A drone's camera ball, 35 mm in radius and about 0.1 kg, tilts about x and pans about z through its centre, and this part carries it from the pan motor. That motor's 28 mm face lies at z = 40.5 and the tilt motor's fixed face at x = 27.5, its body reaching in to x = 11; both have three M2 threads on a 9 mm radius and a 7 mm hollow shaft, and four 1.2 mm leads run from one shaft to the other. The ball looks along -y and is cut flat at x = 21.2, where a 4 mm peg, 19.5 mm from the tilt axis, 55° below the -y direction when the ball is level, and 3 mm long, must stop it at 93° down and 23° up; a fixed 4 mm peg 23.7 mm from the pan axis, on the -x side, must stop panning at ±155°, and a fixed drum with a mouth of 35.5 mm radius surrounds everything above z = 16. Light rain; 150 a year.

One side of the ball is missing, so the part fills it: a cheek with the ball's own 35 mm radius begins at x = 22, and the outline stays round. The tilt motor sits in a 30 mm pocket in that cheek.

From there an arm 4.7 mm thick curves over the ball with a 0.8 mm gap. It keeps within a 33.5 mm radius, 2 mm clear of the drum's mouth. Its 16 mm width also sets the pan stop: half the arm plus half the peg is 10 mm, which is 23.7 x sin 155°.

An arc slot in the cheek, 4.6 mm wide, guides the ball's peg, and its ends stop the tilt. A groove 3 mm wide and 2.8 mm deep takes the four leads, two by two.

The load is about 1 N, so PA12 is ample. Sintering forms the hollow curves in one piece.

The model, in FreeCAD:

```python
"""Gimbal arm. The cheek, which holds the tilt motor and completes the ball, and the arm from it to the pan motor."""

import math
import FreeCAD as App
import Part
from FreeCAD import Vector

CLEAR = {2: 2.4, 2.2: 2.6, 2.5: 2.9, 3: 3.4, 4: 4.3, 5: 5.5}
BALL_R = 35
BALL_GAP = 0.8
MOTOR_R, MOTOR_H, MOTOR_BORE, MOTOR_SCREW_R, MOTOR_SCREWS, MOTOR_SEAT_T = 14, 16.5, 7, 9, (60, 180, 300), 2.5
CHEEK_X, ARM_X, ARM_R, ARM_T, ARM_W, GROOVE_W, GROOVE_DEPTH = 22, 27.5, 33.5, 4.7, 16, 3, 2.8  # the arm reaches over the ball inside the drum
PEG_D, PEG_PLAY, TILT_PEG_L = 4, 0.3, 3
TILT_STOPS, TILT_PEG_R, TILT_PEG_ANGLE = (-93, 23), 19.5, 235  # a peg on the ball runs in an arc of the cheek, 3 degrees beyond the working range
ARM_TOP = BALL_R + BALL_GAP + ARM_T  # above the ball's centre
O, X, Y, Z = Vector(0, 0, 0), Vector(1, 0, 0), Vector(0, 1, 0), Vector(0, 0, 1)
FLIP = App.Placement(O, App.Rotation(X, 180))


def polar(r, angle):
    return r * math.cos(math.radians(angle)), r * math.sin(math.radians(angle))


def motor_screws(z):
    return [App.Placement(Vector(*polar(MOTOR_SCREW_R, angle), z), App.Rotation()) for angle in MOTOR_SCREWS]


TILT_BELL = App.Placement(Vector(ARM_X - MOTOR_H, 0, 0), App.Rotation(Y, Z, X, "ZXY"))
PAN_BELL = App.Placement(Vector(0, 0, ARM_TOP), App.Rotation())
TILT_BASE = TILT_BELL * App.Placement(O, App.Rotation(Z, 90))


def tilt_way():
    """The arc in which the ball's peg runs; its ends are the stops."""
    short = math.degrees(PEG_PLAY / TILT_PEG_R)
    start = TILT_PEG_ANGLE - TILT_STOPS[1] + short
    end = TILT_PEG_ANGLE - TILT_STOPS[0] - short
    r = PEG_D / 2 + PEG_PLAY
    return Part.Face(Part.Wire([
        Part.makeCircle(TILT_PEG_R + r, O, Z, start, end),
        Part.makeCircle(r, Vector(*polar(TILT_PEG_R, end), 0), Z, end, end + 180),
        Part.makeCircle(TILT_PEG_R - r, O, Z, start, end),
        Part.makeCircle(r, Vector(*polar(TILT_PEG_R, start), 0), Z, start + 180, start + 360),
    ]))


inner = BALL_R + BALL_GAP

# the arm's inner end lies within the seat of the pan motor
arm = Part.makeSphere(ARM_TOP).rotated(O, Y, 90)
arm = arm.common(Part.makeBox(ARM_TOP, ARM_W, ARM_TOP, Vector(MOTOR_R / 2, -ARM_W / 2, 0)))
arm = arm.common(Part.makeCylinder(ARM_R, ARM_TOP))
arm = arm.fuse(Part.makeCylinder(MOTOR_R - 0.7, 2 * ARM_T, Vector(0, 0, ARM_TOP - 2 * ARM_T))).removeSplitter()

# room for the ball, which slides in along x
angle = math.degrees(math.acos(CHEEK_X / inner))
room = Part.Wire([
    Part.makeCircle(inner, O, Z, angle, 90),
    *Part.makePolygon([
        Vector(0, inner, 0),
        Vector(-BALL_R, inner, 0),
        Vector(-BALL_R, 0, 0),
        Vector(CHEEK_X, 0, 0),
        Vector(*polar(inner, angle), 0),
    ]).Edges,
])
arm = arm.cut(Part.Face(room).revolve(O, X, 360))

# cheek
angle = math.degrees(math.acos(CHEEK_X / BALL_R))
cheek = Part.Wire([
    Part.makeCircle(BALL_R, O, Z, 0, angle),
    *Part.makePolygon([
        Vector(*polar(BALL_R, angle), 0),
        Vector(CHEEK_X, 0, 0),
        Vector(BALL_R, 0, 0),
    ]).Edges,
])
arm = arm.fuse(Part.Face(cheek).revolve(O, X, 360)).removeSplitter()

# motors
arm = arm.cut(Part.makeCylinder(MOTOR_R + 1, MOTOR_H).transformed(TILT_BASE.toMatrix()))
arm = arm.cut(Part.makeCylinder(MOTOR_BORE / 2, MOTOR_H + GROOVE_DEPTH).transformed(TILT_BASE.toMatrix()))
arm = arm.cut(Part.makeCylinder(MOTOR_BORE / 2, 2 * ARM_T, Vector(0, 0, ARM_TOP - 2 * ARM_T)))
screws = [TILT_BASE * p for p in motor_screws(MOTOR_H + MOTOR_SEAT_T)]
screws += [PAN_BELL * p * FLIP for p in motor_screws(-MOTOR_SEAT_T)]
for place in screws:
    hole = Part.makeCylinder(CLEAR[2] / 2, MOTOR_SEAT_T + 1, Vector(0, 0, -MOTOR_SEAT_T - 1))
    head = Part.makeCylinder(2.2, 2 * ARM_T)
    arm = arm.cut(hole.transformed(place.toMatrix()))
    arm = arm.cut(head.transformed(place.toMatrix()))

# groove for the leads
corner = Vector(0, -GROOVE_W / 2, 0)
groove = Part.makeCylinder(inner + GROOVE_DEPTH, GROOVE_W, corner, Y)
groove = groove.common(Part.makeBox(ARM_X + GROOVE_DEPTH, GROOVE_W, ARM_TOP, corner))
arm = arm.cut(groove)

way = tilt_way().extrude(Vector(0, 0, 2 * TILT_PEG_L))
place = App.Placement(Vector(CHEEK_X - TILT_PEG_L, 0, 0), TILT_BELL.Rotation)
arm = arm.cut(way.transformed(place.toMatrix()))

result = arm.removeSplitter()
Part.show(result)
```
